This part carries a mower's blade motor and slides up 40 mm from the lowest cut. Measure z from the blades at that cut. The motor is 57 mm across and 55 mm long; its face, with a 25 mm pilot and four M4 holes on 38 mm, lies at z = 30. A fixed drum guides the part from z = 70 to 118: its bore grows from 43.7 to 44.2 mm in radius, with two opposite flats 3 mm nearer the axis, each with a keyway 3 mm wide at the foot and 2.5 mm deep. A three-start left-hand thread of acetal, in a sleeve that turns to lift the part, lead 45.7 mm, radius 44.8 to 48.4 mm, 20° flanks, has ribs centred at z = 126.5 every 120°, with the next 7.6 mm above. Below z = 27 a rubber collar of 25.2 mm inner radius must seal, and a shield takes three 4.2 mm screws at 33.5 mm radius. Leads leave sideways at z = 108, midway between the flats; one rib and one of the shield's screws lie opposite them. It carries 14 N and 0.5 N m, in damp and warmth; 20,000 a year.

A sliding fit in damp and motor heat asks for a plastic that hardly swells, so I mould the cup in glass-filled PBT with 3 mm walls. It is 104 mm high and tapers by 0.55° a side, like the drum. That leaves 0.3 mm of play at the lowest cut and about 0.7 mm at the highest, which I accept for a plain core.

Three lugs at the rim, 16° wide, rest on the thread and carry the cup level. Their undersides are crowned by 0.4 mm, so they bear in the middle and not on a corner. A key on each flat takes the torque.

The bore, 82 mm across at the rim and narrower at the flats, leaves 8 to 12 mm round the motor for leads and air. An open slot, 7.5 mm wide at its foot and 14.5 mm at the rim, runs from z = 64 to the rim, so the leads stay free at every height. The floor has a groove for an O-ring round the motor's screws, and below it a spigot of 25.5 mm radius for the collar.

The part in CadQuery (millimetres):

```python
"""Motor cup. z = 0 at the blades; THREAD_Z and CABLE_Z count from a level 32 mm below the blades at the lowest cut."""

import math
import cadquery as cq

GROUND = 12  # what the wheels stand on, above that level
CUT_LOW, CUT_HIGH, NOTCHES, NOTCH_ANGLE = 20, 60, 8, 45
LIFT_STEP = (CUT_HIGH - CUT_LOW) / (NOTCHES - 1)
LEAD = LIFT_STEP * 360 / NOTCH_ANGLE
CUP_Z, CUP_H, CUP_R, CUP_FLAT, CUP_WALL = 27, 104, 44, 41, 3
MOTOR_PCD = 38
MOTOR_PILOT = 25
CUP_KEY_W, CUP_KEY_H = 3.6, 2.5  # on each flat, at the rim
SHIELD_SCREW_R = 33.5
CUP_SPIGOT = (24, 25.5, 3.8)
LEAD_IN = 0.5
STARTS, THREAD_R, THREAD_CREST, THREAD_FLANK = 3, (44.8, 48.4), 1.2, 20  # left-hand thread in the sleeve: crest and root, width of the crest, degrees
THREAD_Z = 163.3
LUG_ARC, LUG_CROWN, LUG_START = 16, 0.4, 37.5  # the cup's lugs; at the lowest cut they are so many degrees from where a rib's middle is at THREAD_Z
CABLE_Z = 140  # where the motor's lead leaves cup and drum
BIG = (3.4, 8.4, 4.6)
SEAT_ROOT = 0.4
FACE_RING = (23.7, 26.5, 1.5)  # for 48 x 2: inner and outer radius, depth


def tan(degrees):
    return math.tan(math.radians(degrees))


def polar(r, degrees):
    return r * math.cos(math.radians(degrees)), r * math.sin(math.radians(degrees))


def post(points, tip, root, d, draft=0.6):
    """Round bosses or core pins: d across at the tip, wider by the draft toward the root."""
    height = abs(root - tip)
    cone = cq.Solid.makeCone(d / 2, d / 2 + height * tan(draft), height, cq.Vector(0, 0, tip), cq.Vector(0, 0, root - tip))
    return cq.Workplane("XY").pushPoints(points).eachpoint(lambda loc: cone.moved(loc))


def turned(points, arc=360):
    """A solid of revolution about z from its half section (r, z)."""
    return cq.Workplane("XZ").polyline(points).close().revolve(arc, (0, 0, 0), (0, 1, 0))


def round_about(count, r, first=0):
    return [polar(r, first + k * 360 / count) for k in range(count)]


CUP_DRAFT = 0.55
SHIELD_SCREWS = round_about(3, SHIELD_SCREW_R, 60)
MOTOR_SCREWS = round_about(4, MOTOR_PCD / 2, 45)
LUG_ANGLES = [60 + k * 360 / STARTS for k in range(STARTS)]


def barrel(z0, z1, grow):
    """The cup's section, a circle with two flats, grown by grow at z0 and narrower by the draft from there to z1."""
    more = grow - abs(z1 - z0) * tan(CUP_DRAFT)
    flats = (
        cq.Workplane("YZ")
        .polyline([(-CUP_FLAT - grow, z0), (CUP_FLAT + grow, z0), (CUP_FLAT + more, z1), (-CUP_FLAT - more, z1)])
        .close()
        .extrude(60, both=True)
    )
    return (
        cq.Workplane("YZ")
        .polyline([(0, z0), (CUP_R + grow, z0), (CUP_R + more, z1), (0, z1)])
        .close()
        .revolve(360, (0, 0, 0), (0, 1, 0))
        .intersect(flats)
    )


def flank(r):
    """Half the height of the thread's rib at that radius."""
    return THREAD_CREST / 2 + (r - THREAD_R[0]) * tan(THREAD_FLANK)


def spiral(section, arc, steps):
    """A solid that follows the thread round z over an arc centred on the x axis, through section(angle) as points (r, z)."""
    angles = [arc * (k / steps - 0.5) for k in range(steps + 1)]
    return cq.Solid.makeLoft([
        cq.Wire.makePolygon([cq.Vector(*polar(r, a), z - a * LEAD / 360) for r, z in section(a)], close=True)
        for a in angles
    ])


def cup_slot():
    """The motor's leads leave through it at every height of cut."""
    low, high = CABLE_Z - 4 - GROUND - CUT_HIGH, CUP_Z + CUP_H + 1
    half = 7.5 / 2
    wide = half + (high - low) * tan(3)
    return (
        cq.Workplane("YZ", origin=(CUP_R - 8, 0, 0))
        .polyline([(-half, low), (half, low), (wide, high), (-wide, high)])
        .close()
        .extrude(11)
    )


def spigot(root, inner, outer, length):
    """A drafted ring under the face at root, with a lead-in for the rubber collar."""
    tip, lean = root - length, length * tan(0.6)
    return turned([(inner, root), (inner + lean, tip), (outer - lean - LEAD_IN * tan(30), tip), (outer - lean, tip + LEAD_IN), (outer, root)])


top, floor = CUP_Z + CUP_H, CUP_Z + CUP_WALL

# The keys on the barrel's flats take the thread's torque at the full radius
keys = (
    cq.Workplane("XY", origin=(0, 0, top))
    .rect(CUP_KEY_W, 2 * (CUP_FLAT + CUP_KEY_H))
    .extrude(-CUP_H, taper=CUP_DRAFT)
)
cavity = barrel(top, floor, -CUP_WALL).edges("not >Z").fillet(CUP_WALL / 2)  # inside only: the keys slide in the drum
cup = barrel(top, CUP_Z, 0).union(keys).cut(cavity)

# Three crowned lugs hang the cup level in the sleeve's thread
seat = THREAD_Z - LUG_START * LEAD / 360 - GROUND - CUT_LOW + 0.02
root, tip = CUP_R - 1.5, THREAD_R[1] - 0.4


def under(r, a):
    return r, seat + flank(r) + LUG_CROWN * (2 * a / LUG_ARC) ** 2


lug = (
    turned([(root, top - 7), (tip - 0.1, top - 7), (tip, top), (root, top)], LUG_ARC)
    .rotate((0, 0, 0), (0, 0, 1), -LUG_ARC / 2)
    .cut(cq.Workplane(obj=spiral(
        lambda a: [under(root - 1, a), under(tip + 1, a), (tip + 1, top - 10), (root - 1, top - 10)], LUG_ARC + 4, 4
    )))
)
for angle in LUG_ANGLES:
    cup = cup.union(lug.rotate((0, 0, 0), (0, 0, 1), angle))

# Screw bosses inside, pilot boss and spigot below, all rounded at their roots
cup = (
    cup.union(post(SHIELD_SCREWS, floor + 10, floor - 1, BIG[1] - 0.6))
    .union(post([(0, 0)], CUP_Z - 3.5, CUP_Z + 1, MOTOR_PILOT + 4))
    .union(spigot(CUP_Z, *CUP_SPIGOT))
)
cup = (
    cup.edges("%CIRCLE")
    .filter(lambda e: e.IsClosed() and min(abs(e.Center().z - z) for z in (CUP_Z, floor)) < 0.01)
    .fillet(SEAT_ROOT)
)

motor_holes = (
    cq.Workplane("XY", origin=(0, 0, CUP_Z - 1))
    .pushPoints(MOTOR_SCREWS)
    .circle(4.4 / 2)
    .extrude(CUP_WALL + 2)
)
# its O-ring seals the motor's face round pilot and screws
face_ring = (
    cq.Workplane("XY", origin=(0, 0, floor - FACE_RING[2]))
    .circle(FACE_RING[1])
    .circle(FACE_RING[0])
    .extrude(2)
)
cup = (
    cup.cut(post(SHIELD_SCREWS, CUP_Z, floor + 8, BIG[0], -0.55))  # cored for thread-forming screws
    .cut(motor_holes)
    .cut(post([(0, 0)], floor + 1, CUP_Z - 4, MOTOR_PILOT + 0.05))
    .cut(cup_slot())
    .cut(face_ring)
)

result = cup
```
